Where sorted caps leave the feeder's rim, they pass between two upright stainless strips, each 2 mm thick. The inner strip ends freely there and would drift; this part holds it at its distance from the outer one.

The strips' facing surfaces are 33.5 mm apart, measured square to the outer strip. The inner strip is not parallel: at that point its surface leans 9.9 degrees in plan. Each strip has a hole of 5.5 there, square to its own surface and 77 mm above the rim. The caps run below, and everything up to 60 mm above the rim must stay free.

The heap of caps pushes on the inner strip with 30 N at most. The hall is dry; nothing above the caps may rust. We build 60 machines a year, with one in each.

A push of 30 N is nothing for a metal bar, so the screws set the size. Both strips have holes for M5. A round bar of 12 mm leaves 3.5 mm of wall round such a thread at the square end, and its underside stays 71 mm above the rim, clear of the caps. At the mitred end the hole leans 9.9 degrees from the bar's axis: over 13 mm it drifts 2.2 mm, and the wall thins to 1.3 mm at the thread's bottom. That is enough, since the first turns, next to the face, carry most of the screw's pull.

I saw it from stainless 304 bar: one end square, the other mitred at 9.9 degrees so that it stands flat on the leaning strip. The length on the axis is 33.5 mm. Each end is drilled and tapped M5, 13 mm deep, square to its own face, so both screw heads sit flat on their strips. The two core holes together take about 31 mm and do not meet.

A folded bracket would need two flanges, and nuts between the strips, for the same two screws.

The part in OpenSCAD (millimetres):

```openscad
// Ring stay. Holds the free start of the load ring (the inner strip) off the guide ring (the outer one), above the caps that leave between them.
// The origin is the middle of the square end, on the guide ring's inner face and 77 mm above the rim; the bar runs toward -x, and z is up.

$fn = 96;
eps = 0.01;

RING_T = 2;
LOAD_R = 524;  // inner radii about the rim's centre: the load ring's where its spiral ends, away from the stay, then the guide ring's at the exit
EXIT_R = 520;
COARSE = 0.8;  // pitch of M5

SPIRAL_R = 410;
LOAD_FROM = -58;
GUIDE_TO = -13;

// The centre of the load ring's spiral, from the stay's start on the guide ring, with x outward.
SPIRAL_CENTRE = [
    (LOAD_R - SPIRAL_R) * cos(LOAD_FROM - GUIDE_TO) - EXIT_R,
    (LOAD_R - SPIRAL_R) * sin(LOAD_FROM - GUIDE_TO) + 10
];

STAY_D = 12;
STAY_THREAD = 13;
STAY_MITRE = asin(SPIRAL_CENTRE.y / (SPIRAL_R + RING_T));
STAY_L = -SPIRAL_CENTRE.x - (SPIRAL_R + RING_T) * cos(STAY_MITRE);

// A hole that starts at the origin and runs along z.
module drill(d, depth) {
    translate([0, 0, -eps])
        cylinder(d = d, h = depth + eps);
}

// A blind thread, with the core drilled three pitches deeper.
module tap(d, depth) {
    drill(d, depth);
    drill(d - COARSE, depth + 3 * COARSE);
}

// A round bar, tapped at one end and mitred at the other to stand on the load ring.
module make_stay(length, mitre) {
    difference() {
        rotate([0, -90, 0])
            cylinder(d = STAY_D, h = length + STAY_D);

        translate([-length, 0, 0])
            rotate([0, 0, -mitre])
                translate([-2 * STAY_D, -STAY_D, -STAY_D])
                    cube(2 * STAY_D);

        rotate([0, -90, 0])
            tap(5, STAY_THREAD);
    }
}

difference() {
    make_stay(STAY_L, STAY_MITRE);

    translate([-STAY_L, 0, 0])
        rotate([0, 0, -STAY_MITRE])
            rotate([0, 90, 0])
                tap(5, STAY_THREAD);
}
```
